- The rotating top of a pallet robot: it joins a slewing ring to the pallet frame above.
- Datum: the turning axis and the ring's top face.
- Ring: 406 outside, 356 inside, eight M8 threads on a 384 circle.
- Frame: two foot bars, 40 wide, lie on top with their centre lines at y ±120. Their 8 mm tabs take M8 × 16 screws at x ±180 and ±220, y ±157.
- A camera on the axis looks up through the part. A hand must reach a grease nipple and a switch inside the ring. A clear cover, fixed from above, will close this opening.
- The switch needs a bolt head as target at x 128, y −54.
- A thin drum hangs from the rim to hide the gear. The body's opening around it is 608 across.
- Load: 1000 kg and the frame; 400 N m peak about the axis.
- Yearly need: 400.

The foot bars cross the ring about 148 from the middle, so most of the weight goes from bar to ring straight through the plate. That allows plain 10 mm S355, laser cut to 600 across, 4 short of the body's opening all round.

The drum is welded under the rim, and welding pulls a thin plate out of flat. So the ring's seat is faced afterwards: a recess of 406.2, 2 deep, which also centres the plate on the ring. Eight M8 screws clamp it. The peak of 400 N m asks only 260 N of each.

A 168 opening gives the camera its view and lets a hand in. Four M4 threads on a 182 circle hold its cover. The frame's eight M8 threads and the one for the switch's target are tapped in a jig after welding. An M8 × 16 screw through an 8 mm tab has 8 mm of thread in the plate.

The model, in CadQuery:

```python
"""Turning plate. z = 0 is its underside, 2 below the ring's top face."""

import cadquery as cq

RING_D = 406
RING_BOLTS = (326, 384)
ZERO_AT = (-54, -128)
ZERO_MARK = (-ZERO_AT[1], ZERO_AT[0])  # it is over the switch with the frame across the body
PLATE_D, PLATE_T = 600, 10
REGISTER_DEPTH, REGISTER_PLAY = 2, 0.2  # a milled recess under the plate takes the gear ring
WINDOW_OPENING = 168
WINDOW_BOLTS = 182
LEG_X = 120
LEG_W = 40
TAB = (34, 70)
TAB_Y = 200
TAB_PITCH = 40
PASS = {3: 3.4, 4: 4.5, 5: 5.5, 6: 6.6, 8: 9, 10: 11}
SIDES, QUARTERS = (1, -1), [(1, -1), (-1, -1), (1, 1), (-1, 1)]

TABS = [(i * (LEG_X + (LEG_W + TAB[0]) / 2), j * TAB_Y) for i, j in QUARTERS]
TAB_SCREWS = [(y + j * TAB_PITCH / 2, x) for x, y in TABS for j in SIDES]

result = (
    cq.Workplane("XY")
    .circle(PLATE_D / 2)
    .circle(WINDOW_OPENING / 2)
    .extrude(PLATE_T)
    .faces("<Z")
    .workplane(origin=(0, 0, 0))
    .circle((RING_D + REGISTER_PLAY) / 2)
    .cutBlind(-REGISTER_DEPTH)
    .faces(">Z")
    .workplane(origin=(0, 0, 0))
    .polarArray(RING_BOLTS[1] / 2, 22.5, 360, 8)
    .hole(PASS[8])
    .pushPoints(TAB_SCREWS + [ZERO_MARK])
    .hole(8)
    .polarArray(WINDOW_BOLTS / 2, 45, 360, 4)
    .hole(4)
)
```
